A window-cleaning robot holds on by a fan that draws air up through its floor. This housing collects the air round the impeller and sends it sideways. Heights are above the floor, positions from the fan's axis, in mm.

- Floor: grille of radius 34, ringed by soft foam 69 inside, 80 outside and 3 thick.
- Impeller: radius 38, 17,000 rpm, clockwise from above. Its eye has a radius of 18.5 and a rim from height 10.6 to 12.8. Its underside rises from 10.6 at the eye to 14 at the edge.
- A flat lid, which carries the motor and impeller, closes the housing at height 24. A lip under it, 1 deep, fits inside the housing's wall with 0.2 of room a side and centres it.
- Bosses with 2.3 pilot holes end at height 22, at (37, 37), (39, −39) and (−48, −4).
- Ribs of the track drives stand at y = ±51.
- Air leaves toward −x; pressure 2,600 Pa. Leakage back to the inlet must be small.
- 20,000 a year.

Air leaves the impeller all round, so the passage has to grow toward the outlet. Four arcs form a spiral whose gap to the impeller widens from about 3 mm at the tongue to 11 mm. The ribs at y = ±51 set that upper limit. The outlet is 26 mm wide and 14.4 mm high.

An inlet ring, 32 mm in bore, rises more than 1 mm into the impeller's eye with 0.9 mm of running gap. This overlap makes the leak turn through a narrow path. A 2 mm radius leads the air in.

Below, a round skirt ends 2 mm above the floor and squeezes the 3 mm foam by 1 mm, so the seal accepts some unevenness.

ABS is stiff enough for 2,600 Pa at a 1.6 mm wall. The housing is open at the top and everything draws vertically, so its injection mould needs no slides. Three ears rest on the bosses, under the lid.

The model, in FreeCAD:

```python
"""Scroll. z = 0 is the glass, 13 below the top of the floor from which the brief measures; x = y = 0 is the fan's axis."""

import math
import FreeCAD as App
import Part
from FreeCAD import Vector

WALL = 2
THIN = 1.6
FINE_DRAFT = 0.6
CLEAR = 3.3
SCROLL_R, SCROLL_STEP, OUTLET_X, OUTLET_W = 49.2, 2.4, -60, 26
SCROLL_FOOT_Z, SCROLL_Z, SCROLL_TOP, SKIRT_R, INLET_R, INLET_Z = 15, 21, 37, 35.6, 16, 25
FAN_SCREWS = [(37, 37), (39, -39), (-48, -4)]


def lean(height, draft=FINE_DRAFT):
    return abs(height) * math.tan(math.radians(draft))


def peg(d, root, tip, draft=FINE_DRAFT):
    """A drafted boss, or a cored hole, along z: d across at its tip."""
    radii = [d / 2 + lean(tip - root, draft), d / 2]
    if tip < root:
        radii.reverse()
    return Part.makeCone(radii[0], radii[1], abs(tip - root), Vector(0, 0, min(root, tip)))


def arc(x, y, z, r, start, sweep):
    """An arc about (x, y, z), with its angles in degrees."""
    points = []
    for part in (0, 0.5, 1):
        a = math.radians(start + part * sweep)
        points.append(Vector(x + r * math.cos(a), y + r * math.sin(a), z))
    return Part.Arc(*points).toShape()


def block(w, l, root, tip, r, x=0):
    """A drafted pad along z, centred on x: w by l at its root."""
    outlines = []
    for z, inset in ((root, 0), (tip, lean(tip - root))):
        a, b = w / 2 - r, l / 2 - r
        radius = r - inset
        corners = [
            arc(x + a, b, z, radius, 0, 90),
            arc(x - a, b, z, radius, 90, 90),
            arc(x - a, -b, z, radius, 180, 90),
            arc(x + a, -b, z, radius, 270, 90),
        ]
        edges = []
        for k, corner in enumerate(corners):
            following = corners[(k + 1) % 4]
            edges.append(corner)
            edges.append(Part.LineSegment(corner.Vertexes[-1].Point, following.Vertexes[0].Point).toShape())
        outlines.append(Part.Wire(edges))
    return Part.makeLoft(outlines, True, True)


def scroll_outline(z, grow=0, open_by=0, inset=0):
    """A four-centre spiral that widens from the tongue to the outlet."""
    e = SCROLL_STEP / 2
    grow, open_by, tongue = grow - inset, open_by - inset, 1 + inset
    near, far, mouth = -SCROLL_R - grow, OUTLET_W - SCROLL_R + grow, OUTLET_X - open_by
    edges = []
    for k, (x, y) in enumerate(((-e, -e), (e, -e), (e, e), (-e, e))):
        r = SCROLL_R - e - k * SCROLL_STEP + grow
        sweep = 90 if k < 3 else math.degrees(math.asin((e - far - tongue) / (r + tongue)))
        edges.append(arc(x, y, z, r, 90 * (k - 1), sweep))
    # the rounded tongue
    tongue_x = -e - (r + tongue) * math.cos(math.radians(sweep))
    edges.append(arc(tongue_x, far + tongue, z, tongue, sweep, -90 - sweep))
    points = [Vector(tongue_x, far, z), Vector(mouth, far, z), Vector(mouth, near, z), Vector(-e, near, z)]
    edges += [Part.LineSegment(p, q).toShape() for p, q in zip(points, points[1:])]
    return Part.Wire(edges)


def drafted_scroll(root, tip, grow=0, open_by=0):
    """The scroll's outline, extruded from root to tip, narrowing as it goes."""
    return Part.makeLoft(
        [scroll_outline(root, grow, open_by), scroll_outline(tip, grow, open_by, lean(tip - root))], True, True
    )


def fan_ears(body, root, tip):
    for x, y in FAN_SCREWS:
        ear = block(12, 8, root, tip, 3.9, -2)
        ear.rotate(Vector(0, 0, 0), Vector(0, 0, 1), math.degrees(math.atan2(y, x)))
        ear.translate(Vector(x, y, 0))
        hole = Part.makeCylinder(CLEAR / 2, abs(tip - root), Vector(x, y, min(root, tip)))
        body = body.fuse(ear).removeSplitter().cut(hole)
    return body


scroll = drafted_scroll(SCROLL_TOP, SCROLL_Z, THIN)
scroll = fan_ears(scroll, SCROLL_TOP, SCROLL_TOP - WALL)
scroll = scroll.cut(drafted_scroll(SCROLL_TOP, SCROLL_Z + THIN, 0, 2))
scroll = scroll.fuse(peg(2 * (SKIRT_R + THIN), SCROLL_Z, SCROLL_FOOT_Z)).removeSplitter()
scroll = scroll.cut(peg(2 * SKIRT_R, SCROLL_FOOT_Z, SCROLL_Z))
scroll = scroll.fuse(peg(2 * (INLET_R + THIN), SCROLL_Z + THIN, INLET_Z)).removeSplitter()
scroll = scroll.cut(peg(2 * INLET_R, SCROLL_Z, INLET_Z)).removeSplitter()

# the inlet's lip and the tongue, from which the fillet runs on around the scroll's smooth lower rim
rims = [
    e
    for e in scroll.Edges
    if isinstance(e.Curve, Part.Circle) and e.Curve.Radius < INLET_R + 1 and abs(e.CenterOfMass.z - SCROLL_Z) < 0.01
]
result = scroll.makeFillet(2, rims)
Part.show(result)
```
